Posts that hold a satellite's folded antennas stand on a thin sandwich side panel, which can't take their launch load. Their screws therefore pass through the panel into a support behind it, and this support hands the load to the central cylinder.

The cylinder's axis is the datum. The cylinder is 1,194 mm in outside diameter with a 4 mm aluminium wall. It has been welded and trued by then, so no more heat and no more holes. The panel's inner face lies 670 mm from the axis.

One support takes one row of four M6 screws, at 345 and 435 mm to either side of the middle. They run square to the panel and reach 22 mm past its inner face. Each may pull with 3 kN, all four at once.

Eight supports a year, and every gram flies.

No heat and no holes leave adhesive, so the part needs a long glue line on the cylinder. I make it a plate that stands on edge, square to the cylinder's axis, with an arc cut to 1,194.2 mm for a 0.1 mm bond.

The plate is 940 mm wide and 270 mm high. Its arc then runs about 1,000 mm round the cylinder. At 12 mm thickness that is 12,000 mm² of bond, and four screws at 3 kN load it with 1 MPa on average.

The 12 mm also leave 3 mm of metal on each side of an M6 thread in the edge. The threads are 26 mm deep, for screws that reach 22 mm. The width leaves 35 mm beyond the outer screws.

Two 90 mm windows take out 0.2 kg each; 50 mm of plate remain between a window and the arc. Laser-cut 6061-T6 plate gives the arc without a tool, and the edge is drilled and tapped in a jig.

The part in build123d (millimetres):

```python
"""Lock cradle. Bonded on edge to the central cylinder; its back lies under the side panel."""

from build123d import *

PANEL_T = 30
FORE_Z = 700
BOND = 0.1
TUBE_D = 1194
LOCK_FOOT_HOLES = (90, 90)
PALLET_AT = (-1900, -1200)
PALLET_SPAN = (-880, 100)
LIP_PITCH = 780
LOCK_BAR = (50, 30, 225)
CRADLE_W, CRADLE_H, CRADLE_T, CRADLE_WINDOW, CRADLE_THREAD = 940, 270, 12, (90, 385, 95), 26  # two on each side of the cylinder take the posts' screws
PITCH = {3: 0.5, 4: 0.7, 5: 0.8, 6: 1.0, 8: 1.25, 10: 1.5}
X, Y, Z = Vector(1, 0, 0), Vector(0, 1, 0), Vector(0, 0, 1)
DOWN = (Align.CENTER, Align.CENTER, Align.MAX)


def frame(origin, z, x):
    return Location(Plane(origin=origin, x_dir=x, z_dir=z))


def drill(places, d, depth):
    """Holes that run down from their places."""
    with Locations(*places):
        Cylinder(d / 2, depth, align=DOWN, mode=Mode.SUBTRACT)


def tap(places, d, depth):
    """Blind threads, drilled two pitches deeper."""
    drill(places, d, depth)
    drill(places, d - PITCH[d], depth + 2 * PITCH[d])


def holed(outline, *groups):
    """A flat outline less groups of round holes: (diameter, places)."""
    with BuildSketch() as sketch:
        add(outline)
        for d, places in groups:
            with Locations(*places):
                Circle(d / 2, mode=Mode.SUBTRACT)
    return sketch.sketch


CENTRE = [Pos(0, 0, 0)]
FORE_LOCKS = [(side * LIP_PITCH / 2, PALLET_AT[0] + PALLET_SPAN[0] - LOCK_BAR[1] / 2) for side in (-1, 1)]


def rectangle(length, width, at=(0, 0)):
    with BuildSketch() as sketch:
        with Locations(at):
            Rectangle(length, width)
    return sketch.sketch


top, (window_d, window_x, window_drop) = FORE_Z - PANEL_T, CRADLE_WINDOW
outline = rectangle(CRADLE_W, CRADLE_H, (0, top - CRADLE_H / 2))
with BuildPart() as cradle:
    extrude(holed(outline, (TUBE_D + 2 * BOND, CENTRE), (window_d, [Pos(side * window_x, top - window_drop) for side in (-1, 1)])), CRADLE_T, dir=Z)
    tap([frame((x + side * LOCK_FOOT_HOLES[0] / 2, top, CRADLE_T / 2), Y, X) for x, _ in FORE_LOCKS for side in (-1, 1)], 6, CRADLE_THREAD)

result = cradle.part
```
